Two swivel castors carry the rear of a 215 kg site machine, and this part joins them to the flat underside of its frame of 50 mm square tubes. The castors' swivel axes lie 150 mm each side of the middle, on the centre line of the rear cross tube. Each has a 68 × 92 mm top plate, 4 mm thick, with four M6 holes on 50 mm fore and aft by 74 mm across. The wheel's top is 24 mm below the plate's mounting face, and it swings through an 80 mm radius. Two upright M10 bolts pass through the frame on the same centre line, 80 mm each side of the middle, and clamp this part too. Allow 1.1 kN on each castor, on wet, rough ground. Build 300 a year.

Some castor screws come up against the frame's tubes, where no nut fits. I therefore use 6 mm S235 plate and tap its eight M6 holes; the plate's thickness gives the thread.

The plate is folded down on all four sides into a shallow tray, 418 × 94 mm, which stiffens it between the castors. The size follows from the castor plates. With 6 mm inside bend radii, the flat floor inside is 394 × 70 mm, and the two plates need 392 × 68.

The sides are 27 mm high overall, so they reach 21 mm below the castors' mounting face. That leaves 3 mm above the swinging wheels. Two 11 mm holes pass the M10 bolts. The blank is laser-cut with open corners, folded, tapped, welded under the frame and painted.

CAD program (FreeCAD, mm):

```python
"""Castor beam, drawn upside down: z = 0 is the face against the frame. x runs fore and aft, y across."""

import math

import FreeCAD as App
import Part
from FreeCAD import Vector

RAIL_Y = 150
FOOT_Y = 80
FOOT_HOLE = 11
BEAM_W, BEAM_L, BEAM_H, BEAM_T = 94, 418, 27, 6
CASTOR_HOLES = (50, 74)


def channel(width, height, t, length):
    """A folded U along y with its web on z = 0 and inside radius t, centred along its length."""
    w = width / 2

    def point(x, z):
        return Vector(x, -length / 2, z)

    def line(a, b):
        return Part.LineSegment(point(*a), point(*b)).toShape()

    def bend(a, b, side, radius):
        d = radius * math.sqrt(0.5)
        middle = point(side * (w - 2 * t + d), 2 * t - d)
        return Part.Arc(point(*a), middle, point(*b)).toShape()

    profile = Part.Wire([
        line((-w, height), (-w, 2 * t)),
        bend((-w, 2 * t), (-w + 2 * t, 0), -1, 2 * t),
        line((-w + 2 * t, 0), (w - 2 * t, 0)),
        bend((w - 2 * t, 0), (w, 2 * t), 1, 2 * t),
        line((w, 2 * t), (w, height)),
        line((w, height), (w - t, height)),
        line((w - t, height), (w - t, 2 * t)),
        bend((w - t, 2 * t), (w - 2 * t, t), 1, t),
        line((w - 2 * t, t), (-w + 2 * t, t)),
        bend((-w + 2 * t, t), (-w + t, 2 * t), -1, t),
        line((-w + t, 2 * t), (-w + t, height)),
        line((-w + t, height), (-w, height)),
    ])
    return Part.Face(profile).extrude(Vector(0, length, 0))


def hole(x, y, diameter):
    return Part.makeCylinder(diameter / 2, BEAM_T + 2, Vector(x, y, -1))


castor_x, castor_y = CASTOR_HOLES
castor_points = [
    (x, rail + y)
    for rail in (-RAIL_Y, RAIL_Y)
    for x in (-castor_x / 2, castor_x / 2)
    for y in (-castor_y / 2, castor_y / 2)
]

sides = channel(BEAM_W, BEAM_H, BEAM_T, BEAM_L - 4 * BEAM_T)
ends = channel(BEAM_L, BEAM_H, BEAM_T, BEAM_W - 4 * BEAM_T)
ends.rotate(Vector(0, 0, 0), Vector(0, 0, 1), 90)
beam = sides.fuse(ends).removeSplitter()

holes = [hole(0, y, FOOT_HOLE) for y in (-FOOT_Y, FOOT_Y)]
holes += [hole(x, y, 6) for x, y in castor_points]  # M6
beam = beam.cut(holes)

result = beam
Part.show(result)
```
